This conductor joins the lower wire clamp of a 32 A circuit breaker to the coil of its magnetic release. Datum: the plane of the clamp screw's tip and the screw's axis, which points backward.
- The clamp is a steel cage, 9.4 mm wide inside and 9 mm long. It draws the wire forward against the part, whose front takes the screw. The open cage's floor is 8.6 mm behind the datum; wire or comb pin needs 7.4 mm of that.
- Tightening to 3 N m gives 3,000 N.
- The case's end wall is 6 mm below the axis. A case wall lies 4.7 to 5.9 mm above the axis, and an exhaust duct starts 8.7 mm above it.
- The coil's stripped 2.2 mm lead lies crosswise, 16.5 mm above the axis. Its rear side is 6.65 mm in front of the datum. The arc chamber's wall reaches 4.5 mm in front of the datum, and runs down to the wall above the clamp. Both walls have a slot for the part, 1.4 x 7.8 mm.
- The clamping force must not reach the coil's weld.
- Bare copper wire must keep a good joint. 2 million a year.

The current has to leave the clamp, pass between a wall and a duct, and climb to the coil. I form one copper strip, 1.2 x 7.6 mm, with two right-angle bends, so there is no joint between clamp and coil.

The thickness is what the clamp leaves: 8.6 - 7.4 = 1.2 mm. The jaw extends past both ends of the 9 mm cage, and there the case can hold it. The screw squeezes wire and jaw inside the closed cage, so the 3,000 N stays in the clamp and does not load the weld.

The jaw leaves the clamp through the slot in the wall above it. The middle limb runs forward 6.3 to 7.5 mm above the screw's axis, clear of that wall and the duct, and crosses the arc chamber's wall in its slot. The last limb rises between the arc chamber and the coil. Its front face just meets the lead, and it ends 1 mm past the lead's centre, enough for a spot weld.

About 24 mm of path has 0.000017 x 24 / 9.1 = 0.045 milliohm, or 0.05 W at 32 A. Tin keeps the jaw from oxidising.

The part in OpenSCAD (millimetres):

```openscad
// Lower terminal plate. X points forward, Y up, Z across.
// The origin is the middle of the jaw's lower end: 0.6 behind the plane of the clamp screw's tip, 5.9 below the screw's axis.
// The places below count X from the face of the case's mounting rail and Y from the middle of the case's height.

$fn = 96;

HEIGHT = 82;
WALL = 1.5;
PLAY = 0.1;
END = HEIGHT / 2;
JAW = 24;
STRIP_T = 1.2;
STRIP_W = 7.6;
STRIP_R = 1;
CORE_X = 37;
YOKE_Y = [-19.4, -3];
COIL_WIRE = 2.2;
COIL_R = 5.25;
COIL_TURNS = 5;
COIL_PITCH = 2.3;
COIL_L = COIL_TURNS * COIL_PITCH;
COIL_Y = (YOKE_Y[0] + YOKE_Y[1] - COIL_L) / 2;
JAW_X = JAW - STRIP_T / 2;
JAW_END = END - WALL - PLAY;
JAW_ROOT = 26.6;
LEAD_X = CORE_X - COIL_R - (COIL_WIRE + STRIP_T) / 2;
LOWER_PLATE = [[JAW_X, -JAW_END], [JAW_X, -JAW_ROOT], [LEAD_X, -JAW_ROOT], [LEAD_X, COIL_Y + 1]];

function unit(v) = v / norm(v);
function left(v) = [-v[1], v[0]];
function turn(v, a) = [v[0] * cos(a) - v[1] * sin(a), v[0] * sin(a) + v[1] * cos(a)];

// The arc at corner b between a and c: centre line radius r, shifted to the left by shift.
function bend(a, b, c, r, shift) =
    let (
        d = unit(b - a),
        e = unit(c - b),
        angle = atan2(cross(d, e), d * e),
        s = sign(angle),
        centre = b - d * r * tan(abs(angle) / 2) + s * r * left(d),
        steps = ceil($fn * abs(angle) / 360)
    )
    [for (k = [0:steps]) centre - (s * r - shift) * left(turn(d, angle * k / steps))];

// One side of the band, from the first point to the last.
function side(points, r, shift) =
    let (n = len(points))
    [
        points[0] + shift * left(unit(points[1] - points[0])),
        for (i = [1:1:n - 2]) each bend(points[i - 1], points[i], points[i + 1], r, shift),
        points[n - 1] + shift * left(unit(points[n - 1] - points[n - 2]))
    ];

// A face of even thickness t along the points, with inside radius r at the corners.
module band(points, t, r) {
    one = side(points, r + t / 2, t / 2);
    other = side(points, r + t / 2, -t / 2);
    polygon(concat(one, [for (i = [len(other) - 1:-1:0]) other[i]]));
}

module bent(line, t, width, r) {
    linear_extrude(height = width, center = true)
        band([for (point = line) point - line[0]], t, r);
}

bent(LOWER_PLATE, STRIP_T, STRIP_W, STRIP_R);
```
